Background: a 45 kg robot steers by its driven rear wheels, and its front wheel trails in a fork that swivels freely. This part is the swivel's shaft.

Requirements, with heights from the top of the fork's steel crown plate:
- The crown is 6 mm thick with a 20.2 mm hole. The joint must be permanent.
- Two 6004 bearings (20 mm bore) with a sleeve between them form a stack from 8 to 67 mm. The shaft must locate the stack and let it be clamped through the inner rings.
- On top go a 6 mm washer with a 13 mm hole and an M12 lock nut, 14.4 mm high.
- Kerb hit: 1.7 kN horizontally at the wheel's axle, 108 mm below the crown's top. It must not bend the shaft.
- Mud and water reach the lower end.

Bending decides the material. At the middle of the lower bearing the kerb's lever is 108 + 8 + 6 = 122 mm. A 20 mm shaft has a section modulus of 785 mm³, so the stress is 1,700 x 122 / 785 = 264 MPa. S355 bar, which yields at about 345 MPa in this size, takes that and welds to the crown.

I turn it in one piece, 97 mm long. A 20 mm spigot fills the crown's hole, and a 30 mm collar, 5 mm thick, sits on the plate for the weld. A 26 mm shoulder then carries the lower inner ring at 8 mm without touching the seal or outer ring.

The 20 mm seat ends at 65 mm, 2 mm short of the stack's top, so the washer clamps the rings and not the shaft. The 12 mm end is 26 mm long and passes the nut by 3.6 mm.

Bare S355 would rust in the mud and water at the lower end, so the shaft is painted with the fork after welding. Everything from the shoulder's top face at 8 mm upward is masked, since paint there would spoil the bearings' fit and the clamping.

The model, in CadQuery:

```python
"""Caster stem."""

import cadquery as cq

BEARING = {"6004": (20, 42, 12), "6002": (15, 32, 9), "6802 pair": (15, 24, 10), "608": (8, 22, 7)}
FORK_Z = 198
HEAD_Z = 206
HEAD_H = 59
CROWN_T = 6
STEM_D = BEARING["6004"][0]
SEAT_Z = HEAD_Z - FORK_Z
SHOULDER_Z = SEAT_Z + HEAD_H - 2
TOP_Z = SEAT_Z + HEAD_H + 24

stem = (
    cq.Workplane("XY", origin=(0, 0, -CROWN_T))
    .circle(STEM_D / 2)
    .extrude(CROWN_T + SHOULDER_Z)
    .edges("%CIRCLE")
    .chamfer(0.5)
)
flange = cq.Workplane("XY").circle(30 / 2).extrude(5).faces(">Z").edges().chamfer(1)
seat = cq.Workplane("XY", origin=(0, 0, 5)).circle(26 / 2).extrude(SEAT_Z - 5)
spigot = (
    cq.Workplane("XY", origin=(0, 0, SHOULDER_Z))
    .circle(12 / 2)
    .extrude(TOP_Z - SHOULDER_Z)
    .faces(">Z")
    .edges()
    .chamfer(1.2)
)

result = stem.union(flange).union(seat).union(spigot)
```
